We need the lid over the rear four fifths of a 2U server; 2,000 a year. Datum: centreline x = 0, outer face of the rear panel y = 0, underside of the floor z = 0.

- Side walls: outer faces at x = ±223. Each has J-shaped slots, open at the top, for 4 mm pins at z = 79. The pins' home positions are y = 240, 395 and 580, and they enter 8 mm further back.
- Rear flanges: top at z = 86.5, M3 threads at y = 9, x = -156, 28 and 156.
- Front cover: starts at y = 641. Its ledge lies at z = 86.5, with M3 threads at y = 636, x = 0 and ±156.
- Fan boxes on the rear reach up to z = 82.9.
- Slide rails reach up to z = 62. Rack posts stand 450 apart, and the next server begins at z = 88.9.

One person must be able to slide it back and lift it off.

The J slots set the motion: lower the lid 8 mm behind home, then slide it forward. I punch it from 1 mm galvanised steel and fold two skirts and a rear lip.

The skirts hang outside the walls with 0.3 mm of play a side, 448.6 mm over all, and end at z = 71.5, clear of the rails. Three flush pins pressed into each skirt hold the long edges down where there are no screws. The lip closes against the rear panel as the lid slides home. It is only 4 mm high, so it passes 0.6 mm above the fan boxes.

Six countersunk M3 screws lock the lid, three at each end, and leave the top flat at 87.5 mm. To pull it back there is a tab at the rear, 15 mm long and tapering from 24 to 14 mm, with a relief slot on each side where the lip stops. Two hollows, 1 mm deep, give the thumbs a hold near the front. The front edge stops 0.5 mm short of the other cover.

CAD program (FreeCAD, mm):

```python
"""Main cover."""

import math

import FreeCAD as App
import Part
from FreeCAD import Vector

SIDES = (1, -1)

WIDTH = 448
HEIGHT = 87.5
T = 1  # sheet, and inside bend radius
BEND = 2 * T
LAP = 12  # the lip's section runs this far into the lid
SKIRT_X, SKIRT_Z = WIDTH / 2, 71.5
WALL_X = SKIRT_X - T
INSIDE_X = WALL_X - T
LID_Z = HEIGHT - T
JOINT_Y, JOINT_GAP, COVER_X = 641, 0.5, SKIRT_X + 0.3  # the covers have play on the walls
LIP_Z = 83.5
PULL_X, PULL_ROOT, PULL_TIP, PULL_OUT = -3, 24, 14, 15
COVER_SCREW_X = 156
DIMPLE = dict(l=22, w=16, r=4, h=1)
DIMPLES = [(s * COVER_SCREW_X, 575) for s in SIDES]
PIN_D = 4
PIN_Z = 79
PIN_YS = (240, 395, 580)
REAR_SCREWS = [(x, 9) for x in (COVER_SCREW_X, -COVER_SCREW_X, 28)]
LEDGE_SCREWS = [(x, 636) for x in (COVER_SCREW_X, -COVER_SCREW_X, 0)]
SINK_D, SINK_HOLE = 5, 3.6  # undercut countersunk M3 heads


def skirt_block(x, top, radius):
    """A block as long as the cover, with its two long top edges rounded."""
    block = Part.makeBox(
        2 * x, JOINT_Y - JOINT_GAP - T, top - SKIRT_Z, Vector(-x, T, SKIRT_Z)
    )
    edges = [
        e for e in block.Edges
        if e.BoundBox.ZMin > top - 0.1 and e.BoundBox.YLength > 1
    ]
    return block.makeFillet(radius, edges)


def emboss(x, y, z, l, w, r, h):
    """A rounded rectangle that narrows downwards from z at 45 degrees.

    It also rises straight up from z by h / 2.
    """
    block = Part.makeBox(
        l + 2 * h, w + 2 * h, 1.5 * h, Vector(x - l / 2 - h, y - w / 2 - h, z - h)
    )
    block = block.makeFillet(r + h, [e for e in block.Edges if e.BoundBox.ZLength > h])
    return block.makeChamfer(h, [e for e in block.Edges if e.BoundBox.ZMax < z - h / 2])


# Lid and side skirts
cover = skirt_block(COVER_X, HEIGHT, BEND).cut(skirt_block(COVER_X - T, LID_Z, T))

# Rear lip, with a bend relief on each side of the pull
for s in SIDES:
    relief = PULL_X + s * PULL_ROOT / 2, PULL_X + s * (PULL_ROOT / 2 + 1.5)
    x = relief[1]
    bend = Vector(x, T, HEIGHT - BEND)  # centre of both bend radii
    diagonal = Vector(0, -math.sqrt(0.5), math.sqrt(0.5))
    outer = Part.Arc(
        Vector(x, BEND - T, HEIGHT), bend + diagonal * BEND, Vector(x, -T, HEIGHT - BEND)
    ).toShape()
    inner = Part.Arc(
        Vector(x, 0, LID_Z - T), bend + diagonal * T, Vector(x, T, LID_Z)
    ).toShape()
    tip = Part.makePolygon([
        Vector(x, -T, HEIGHT - BEND),
        Vector(x, -T, LIP_Z),
        Vector(x, 0, LIP_Z),
        Vector(x, 0, LID_Z - T),
    ])
    lap = Part.makePolygon([
        Vector(x, T, LID_Z),
        Vector(x, LAP, LID_Z),
        Vector(x, LAP, HEIGHT),
        Vector(x, BEND - T, HEIGHT),
    ])
    section = Part.Wire([outer] + tip.Edges + [inner] + lap.Edges)
    lip = Part.Face(section).extrude(Vector(s * INSIDE_X - x, 0, 0))
    notch = Part.makeBox(abs(relief[1] - relief[0]), BEND, T, Vector(min(relief), 0, LID_Z))
    cover = cover.fuse(lip).cut(notch)

# Pull
outline = [
    (-PULL_TIP / 2, -PULL_OUT),
    (PULL_TIP / 2, -PULL_OUT),
    (PULL_ROOT / 2, -T),
    (PULL_ROOT / 2, T),
    (-PULL_ROOT / 2, T),
    (-PULL_ROOT / 2, -T),
]
points = [Vector(PULL_X + x, y, LID_Z) for x, y in outline]
pull = Part.Face(Part.makePolygon(points + points[:1])).extrude(Vector(0, 0, T))
corners = [
    e for e in pull.Edges
    if e.BoundBox.YMax < -PULL_OUT + 0.1 and e.BoundBox.ZLength > T / 2
]
cover = cover.fuse(pull.makeFillet(4, corners)).removeSplitter()

# Dimples
for x, y in DIMPLES:
    cover = cover.fuse(emboss(x, y, LID_Z, **DIMPLE)).cut(emboss(x, y, HEIGHT, **DIMPLE))

# Screw holes in the lid
down = Vector(0, 0, -1)
for x, y in REAR_SCREWS + LEDGE_SCREWS:
    top = Vector(x, y, HEIGHT)
    cover = cover.cut(Part.makeCylinder(SINK_HOLE / 2, 2 * T, top, down))
    cover = cover.cut(Part.makeCone(SINK_D / 2, 0, SINK_D / 2, top, down))

# Pin holes through both skirts
for y in PIN_YS:
    pin = Part.makeCylinder(
        PIN_D / 2, 2 * (COVER_X + T), Vector(-COVER_X - T, y, PIN_Z), Vector(1, 0, 0)
    )
    cover = cover.cut(pin)

result = cover.removeSplitter()
Part.show(result)
```
